Four cables rise through the hollow shaft of a robot's turret drive, and must never touch it, as it spins at up to 400 rpm. Heights are from the underside of a fixed plate, 6.35 mm thick, with a 35 mm hole on the shaft's axis. The spinning bore is 36 mm wide and runs from 18 to 92.5 mm; screw heads turning with it come down to 14 mm, outside a radius of 19 mm. The cables fill a 27 mm circle and twist by ±170° as the turret turns. Ten a year are needed.

A fixed liner has to fit between a 27 mm bundle and a 36 mm spinning bore. With 30 mm inside and 34.5 mm outside, the wall is 2.25 mm and the gap to the shaft 0.75 mm. The liner ends at 96 mm, 3.5 mm past the spinning bore, with a chamfered inner edge for the cables.

Acetal lets the twisting cables slide, and it does no harm if it is ever pushed against the shaft.

A 40 mm flange rests on the plate and ends at 9.35 mm, well under the turning screw heads. Below the plate a groove takes a standard 35 mm circlip, so no screws are needed in the thin wall. The liner is turned from acetal tube.

CAD program (FreeCAD, mm):

```python
"""Cable tube. Lines the reducer's spinning bore."""

import FreeCAD as App
import Part
from FreeCAD import Vector

PLATE_6 = 6.35
LEAD_IN = 0.5
CIRCLIPS = {12: (11.5, 1, 1.1), 35: (33, 1.5, 1.6), 40: (37.5, 1.75, 1.85)}  # DIN 471: groove, thickness, groove width
CABLE_TUBE = (30, 35)  # bore, seat


def section(*corners):
    """Half section of a turned piece; a corner is (diameter, z) or (diameter, z, chamfer)."""
    points, plain = [], [Vector(c[0] / 2, 0, c[1]) for c in corners]
    for k, (corner, p) in enumerate(zip(corners, plain)):
        ends = (plain[k - 1], plain[(k + 1) % len(plain)])
        points += [p + (end - p).normalize() * corner[2] for end in ends] if len(corner) > 2 else [p]
    return Part.Face(Part.makePolygon(points + [points[0]]))


def clip_groove(shaft, start):
    """Corners of a DIN 471 groove, in rising z."""
    groove, _, width = CIRCLIPS[shaft]
    return (groove, start), (groove, start + width)


def spun(*corners):
    """A piece that is only its turned section."""
    return section(*corners).revolve(Vector(0, 0, 0), Vector(0, 0, 1), 360)


bore, size = CABLE_TUBE
d, (low, high) = size - 0.1, clip_groove(size, -0.2 - CIRCLIPS[size][2])

result = spun(
    (bore, -5, LEAD_IN),
    (d, -5, LEAD_IN),
    (d, low[1]),
    low,
    high,
    (d, high[1]),
    (d, PLATE_6),
    (40, PLATE_6),
    (40, PLATE_6 + 3),
    (34.5, PLATE_6 + 3),
    (34.5, 96, LEAD_IN),
    (bore, 96, 1),
)
Part.show(result)
```
